- Holds the fixed end of an energy chain that carries hoses and cables to a forklift's moving mast.
- Datum: the chain's centre line at x = 0, the near face of a 10 mm steel bulkhead at y = 0, and the bulkhead's lower edge at z = 0. The chain lies on the far side, at +y.
- The chain's end link hangs from its top face at z = -41. It is 76 mm high and takes two M6 screws at x = -27 and 27, y = 50. Its ears are 70 mm wide and its body runs from y = 30 to 70.
- A moving plate passes below, with its top at z = -120.
- The bulkhead has two M8 tapped through holes for sensors on its far side, at x = 27, z = 27 and at x = -43, z = 35. Their threads must stay clean.
- A 12 mm steel wall is welded to the bulkhead's near face. It runs up from z = 0, and its side toward the shelf is at x = 37.
- Weight and drag of the chain: up to 100 N.
- Hydraulic oil may drip on it.
- Yearly need: 150.

The link must hang 41 mm below the bulkhead and 50 mm beyond its near face. One bent strip gets there: an upright on the near face, then a shelf that passes under the bulkhead's edge.

It is laser-cut from 6 mm S235 and bent once with a 6 mm inside radius. The upright overlaps the bulkhead by 30 mm, but the weld can't run all round: the top edge crosses the M8 hole at x = 27, and the edge at x = 35 is only 2 mm from the wall. Weld the top edge from x = -25 to 15 and the edge at x = -35 from z = 0 to 20; this keeps the bead off both holes. Beside the upright, the wall must be welded to the bulkhead on its other side only, or its bead will hold the upright off. The strip is 70 mm wide, the same as the link's ears, and the shelf ends at y = 74, just past the link.

The shelf's underside sits exactly at z = -41. The 76 mm link then ends at -117 and clears the moving plate by 3 mm, so the height must be jigged for welding. The M6 threads are cut in the shelf itself.

The load is light. Drag pulls at the link's mid-height, 79 mm below the bulkhead's edge and 53 mm from the middle of the upright, so the lever is up to √(53² + 79²) = 95 mm: 100 N at 95 mm over a section modulus of 420 mm³ is 23 MPa.

The model, in build123d:

```python
"""Energy chain shelf. The brief's datum, y = 0 and z = 0, is at y = 550 and z = 205 here."""

from functools import cache
from build123d import *

LEG_Z = 205
BULKHEAD = 550
BASE_Z = 70
BASE_T = 15
BASE_TOP = BASE_Z + BASE_T
LOOP_Y = (600, 565)
LOOP_END = (36, 40, 76)
LOOP_TOP = BASE_TOP + LOOP_END[2] + 3
LOOP_SCREWS = [(-27, 0), (27, 0)]
CUT = Mode.SUBTRACT
Z = Vector(0, 0, 1)


def plan(z=0):
    """Sketch in x, y; extrude to +z."""
    return Plane.XY.offset(z)


def side(x=0):
    """Sketch in y, z; extrude to +x."""
    return Plane.YZ.offset(x)


def outline(plane, corners):
    """A sketch through corners (u, v), or (u, v, radius) where one is rounded."""
    with BuildSketch() as sketch:
        turn = sum(a[0] * b[1] - a[1] * b[0] for a, b in zip(corners, [*corners[1:], corners[0]]))
        Polygon(*[c[:2] for c in corners][:: 1 if turn > 0 else -1], align=None)
        for u, v, *radius in corners:
            if radius and radius[0]:
                fillet(sketch.vertices().sort_by_distance((u, v, 0))[0], radius[0])
    return plane * sketch.sketch


def slab(plane, corners, thickness, mode=Mode.ADD):
    extrude(outline(plane, corners), amount=thickness, dir=plane.z_dir, mode=mode)


def rounds(plane, centres, diameter, length, mode=Mode.ADD):
    """Round bosses that stand on the plane."""
    with BuildSketch() as sketch:
        with Locations(*centres):
            Circle(diameter / 2)
    extrude(plane * sketch.sketch, amount=length, dir=plane.z_dir, mode=mode)


def holes(plane, centres, diameter, depth):
    rounds(plane, centres, diameter, depth, CUT)


def folded(plane, path, thickness, radius, width, mode=Mode.ADD):
    """Bent sheet: path is one face in section, and the metal lies to its left. radius is the inside one."""
    points = [Vector(*p) for p in path]
    ways = [(b - a).normalized() for a, b in zip(points, points[1:])]
    near, far = [], []
    for point, a, b in zip(points, [ways[0], *ways], [*ways, ways[-1]]):
        bend, inner = a.cross(b).Z, point + Z.cross(a + b) * (thickness / (1 + a.dot(b)))
        radii = (0, 0) if abs(bend) < 1e-6 else (radius + thickness, radius) if bend > 0 else (radius, radius + thickness)
        near.append((point.X, point.Y, radii[0]))
        far.append((inner.X, inner.Y, radii[1]))
    slab(plane, near + far[::-1], width, mode)


def spread(centres, offsets):
    return [(x + u, y + v) for x, y in centres for u, v in offsets]


@cache
def make_loop_shelf():
    """Welded to the bulkhead; the energy chain's fixed end hangs under it."""
    with BuildPart() as shelf:
        folded(side(-35), [(BULKHEAD - 6, LEG_Z + 30), (BULKHEAD - 6, LOOP_TOP), (LOOP_Y[0] + 24, LOOP_TOP)], 6, 6, 70)
        holes(plan(LOOP_TOP), spread([(0, LOOP_Y[0])], LOOP_SCREWS), 6, 6)
    return shelf.part


result = make_loop_shelf()
```
